Ring and little finger of a prosthetic hand turn on one common axle, which is this part. Their knuckles lie 21.5 mm apart, and the inner one is the datum. Each finger's ball has a 3.2 mm bore, swings 90° and bears on the axle from 2.8 to 6.4 mm at each side of its centre. The palm's plastic cheeks stand from 6.7 to 10.6 mm at each side. Their bores are 3.0 mm, except the innermost, which is 3.2 mm and closed 10.6 mm from the inner knuckle's centre, with another finger behind it. The axle must not creep out in use, yet it has to come out for repair. Each finger loads it with up to 35 N. Sweat and rain reach it. Fifty a year are made.

The closed inner hole decides the outer end: nothing can punch this pin out, so that end is tapped M2, 4 mm deep, for a puller.

The pin is turned from stainless 303, for the sweat, and ground to 3 mm so that the plastic balls run on a smooth face. Half of a finger's 35 N acts about 2.1 mm from a cheek, so bending is 17.5 x 2.1 / 2.13 = 17 MPa where the thread weakens the pin. The pressure on the plastic is 1.6 MPa in the balls. It is highest in the two end cheeks, where the pin bears on only 2.25 mm: 17.5 / (3 x 2.25) = 2.6 MPa, which is still little for the plastic.

It is 40 mm long, which is 21.5 mm plus 9.25 mm past each knuckle's centre. That keeps both ends below the cheeks' surface and clear of the closed end. The last 2.5 mm at the tapped end is knurled and stands a little proud. It lies wholly within the outermost cheek and goes in last, so it bites there without scraping the other bores. Both ends have 0.3 mm chamfers.

The model, in CadQuery:

```python
"""Lower knuckle pin. Z runs from its inner end, 9.25 mm beyond the inner knuckle's centre, to its tapped outer end."""

import cadquery as cq

pin_d = 3
knurl_d = 3.04
knurl_l = 2.5
pin_edge = 0.3
draw_thread, draw_l = 2, 4  # a knuckle pin can't be punched out, so its outer end is tapped for a puller
length = 40

# The band at its upper end goes in last. Its knurl stands 0.05 higher than the plain band drawn here
pin = cq.Workplane("XY").circle(pin_d / 2).extrude(length - knurl_l)
band = cq.Workplane("XY", origin=(0, 0, length - knurl_l)).circle(knurl_d / 2).extrude(knurl_l)

result = (
    pin.union(band)
    .faces("<Z or >Z").edges().chamfer(pin_edge)
    .faces(">Z").workplane().hole(draw_thread, draw_l)
    .faces(">Z").workplane().hole(0.8 * draw_thread, draw_l + 1.5)
)
```
